Two hundred times a year we need a lid for a service opening in the side of a robot's lower arm. The opening is 46 by 40 mm and lies in the middle of a recess 74 by 52 mm with 6 mm corners, 3 mm deep. Two M4 threads stand in the recess's floor, 30 mm either side of the centre on its long axis. When the robot folds, its forearm passes about 12 mm above the arm's surface. The lid carries no load, but must keep splashes and fingers out in a dusty indoor store.

With no load to carry, this is a flat piece of 2 mm S235, laser-cut, tumbled and painted. It measures 72 by 50 mm, which leaves 1 mm all round in the recess for paint and for the casting's tolerance, and its corners are 5 mm to follow the recess's 6.

The sheet lies 1 mm below the arm's surface. M4 cap heads, 4 mm high, then stand 3 mm proud, and the passing forearm clears them by about 9 mm, so countersinking isn't needed. The lid overlaps the opening by 13 mm at the ends, where the 4.5 mm holes sit, and by 5 mm along the sides. It is not dust-tight.

The part in build123d (millimetres):

```python
"""Port cover."""

import math
from dataclasses import dataclass, replace
from build123d import *

UP = Vector(0, 0, 1)
CLEARANCE = {3: 3.4, 4: 4.5, 5: 5.5, 6: 6.6, 8: 9, 10: 11, 12: 13.5, 16: 17.5}
COUNTERBORE = {4: 8, 5: 9.5, 6: 11, 8: 14, 10: 18, 12: 20, 16: 26}


def polar(radius, angle, z=0):
    return Vector(radius * math.cos(math.radians(angle)), radius * math.sin(math.radians(angle)), z)


def circle(pcd, count, z=0, start=0):
    return tuple(polar(pcd / 2, start + 360 * k / count, z) for k in range(count))


def corners(x, y, z=0):
    return tuple(Vector(i * x, j * y, z) for i, j in ((1, 1), (-1, 1), (-1, -1), (1, -1)))


def spot(place, x=0, y=0, z=0):
    return (place * Pos(x, y, z)).position


def heading(place, x=0, y=0, z=1):
    return spot(place, x, y, z) - place.position


@dataclass(frozen=True)
class Holes:
    """Like holes from the points at, against the direction out. kind: tap, clear (for a screw), ream, bore or drill.
    sink: a counterbore or spot face that rises so far above those points."""
    kind: str
    size: float
    at: tuple
    out: Vector
    depth: float
    sink: float = 0
    through: bool = False
    sink_d: float = 0

    @property
    def d(self):
        return CLEARANCE[self.size] if self.kind == "clear" else self.size

    @property
    def counterbore(self):
        return self.sink_d or COUNTERBORE[self.size]

    def on(self, place):
        return replace(self, at=tuple(spot(place, *p) for p in self.at), out=heading(place, *self.out))

    def places(self, place=Location(), lift=0):
        return [place * Location(Plane(p + self.out * lift, z_dir=self.out)) for p in self.at]

    def tapped(self, depth, through=False):
        """The threads that these screws meet where they leave their clearance holes."""
        return Holes("tap", self.size, tuple(p - self.out * self.depth for p in self.at), self.out, depth, through=through)


PORT_COVER_SIZE = (74, 52, 6)
COVER_SHEET = 2
ARM_WINDOW_BOLTS = Holes("clear", 4, (Vector(40, 0, COVER_SHEET), Vector(-40, 0, COVER_SHEET)), UP, COVER_SHEET)
PORT_COVER_BOLTS = replace(ARM_WINDOW_BOLTS, at=circle(60, 2, COVER_SHEET))


def outline(points, on=Plane.XY):
    """A polygon of (x, y) or (x, y, corner radius)."""
    points = list(points)
    if sum(a[0] * b[1] - a[1] * b[0] for a, b in zip(points, points[1:] + points[:1])) < 0:
        points.reverse()
    p, bends, edges = [Vector(c[0], c[1]) for c in points], [], []
    for a, b, c, (_, _, *radius) in zip(p[-1:] + p, p, p[1:] + p[:1], points):
        u, v = (a - b).normalized(), (c - b).normalized()
        half, r = math.radians(u.get_angle(v)) / 2, sum(radius)
        bends.append((b + u * r / math.tan(half), b + (u + v).normalized() * r * (1 / math.sin(half) - 1), b + v * r / math.tan(half)) if r else (b,))
    for bend, following in zip(bends, bends[1:] + bends[:1]):
        edges += [Edge.make_three_point_arc(*bend)] if len(bend) == 3 else []
        edges.append(Edge.make_line(bend[-1], following[0]))
    return on * Face(Wire(edges))


def oblong(width, height, radius, z=0):
    return outline([(p.X, p.Y, radius) for p in corners(width / 2, height / 2)], Plane.XY.offset(z))


def disc(d, z0, z1, mode=Mode.ADD):
    with Locations((0, 0, (z0 + z1) / 2)):
        Cylinder(d / 2, abs(z1 - z0), mode=mode)


def bore(d, z0, z1):
    disc(d, z0, z1, Mode.SUBTRACT)


def drill(*patterns):
    for holes in patterns:
        with Locations(*holes.places()):
            bore(holes.d, -holes.depth - holes.through, 0.5 * holes.through)
            if holes.sink:
                bore(holes.counterbore, 0, holes.sink)


def through(body, place, way, *points):
    """Points that a cable passes in one direction."""
    return [(body, spot(place, *p), heading(place, *way).normalized()) for p in points]


size = PORT_COVER_SIZE
bolts = PORT_COVER_BOLTS

with BuildPart() as cover:
    extrude(oblong(size[0] - 2, size[1] - 2, size[2] - 1), COVER_SHEET)
    drill(bolts)

result = cover.part
```
